The arm of a hold-down clamp swings 92° on a pin of 10.03 mm diameter, and this bush is the bearing between that pin and the clamp's frame. It sits in a reamed 13 mm hole through a steel plate 11.5 mm thick. The arm's two cheeks pass the plate with only 0.15 mm on each side, so nothing may stand out. The load reaches 16.8 kN with the arm at rest, and the swing is slow. The pin should run with about 0.05 mm of play. Dust and spatter are about, and grease is given at assembly. 1,500 are needed each year.

A high load at slow speed calls for a hard, greased surface, so the bush is 100Cr6, turned, hardened through and ground inside and out.

It is 13.04 mm outside, a press fit of 0.04 in its hole. Pressing closes such a thin ring by about 0.02, so the bore is ground to 10.10; it ends at 10.08 and leaves the 0.05 of play. The length equals the plate's 11.5 mm, so both ends lie flush.

A groove 1.5 mm wide and 0.3 deep in the middle of the bore stores grease. With the groove and the 0.3 mm end chamfers taken off, 9.4 mm of length carries the load: 16,800 / (10 x 9.4) = 179 MPa.

CAD program (CadQuery, mm):

```python
"""Bar bush."""

import cadquery as cq

PLAY = 0.05  # running fits
GRIP, BAR_PIN_GRIP = 0.04, 0.03  # press fits
BUSH_CLOSE = 0.02  # what a thin bush loses in its bore when it is pressed in
EDGE = 0.5
FINE_EDGE = 0.3
PLATE_T = 11.5
TIP_HOLE_D = 13
GREASE_W, GREASE_DEPTH = 1.5, 0.3  # groove in the middle of the bore, packed at assembly
BAR_PIN_D = 10
BAR_BUSH_BORE = BAR_PIN_D + BAR_PIN_GRIP + PLAY + BUSH_CLOSE


def make_ring(outside, bore, length, edge=EDGE):
    ring = cq.Workplane("XY").circle(outside / 2).circle(bore / 2).extrude(length)
    if edge:
        ring = ring.edges("%CIRCLE").chamfer(edge)
    return ring


seat_d = TIP_HOLE_D
bore = BAR_BUSH_BORE
length = PLATE_T

groove = cq.Workplane("XY", origin=(0, 0, length / 2)).cylinder(
    GREASE_W, bore / 2 + GREASE_DEPTH
)
bush = make_ring(seat_d + GRIP, bore, length, FINE_EDGE).cut(groove)

result = bush
```
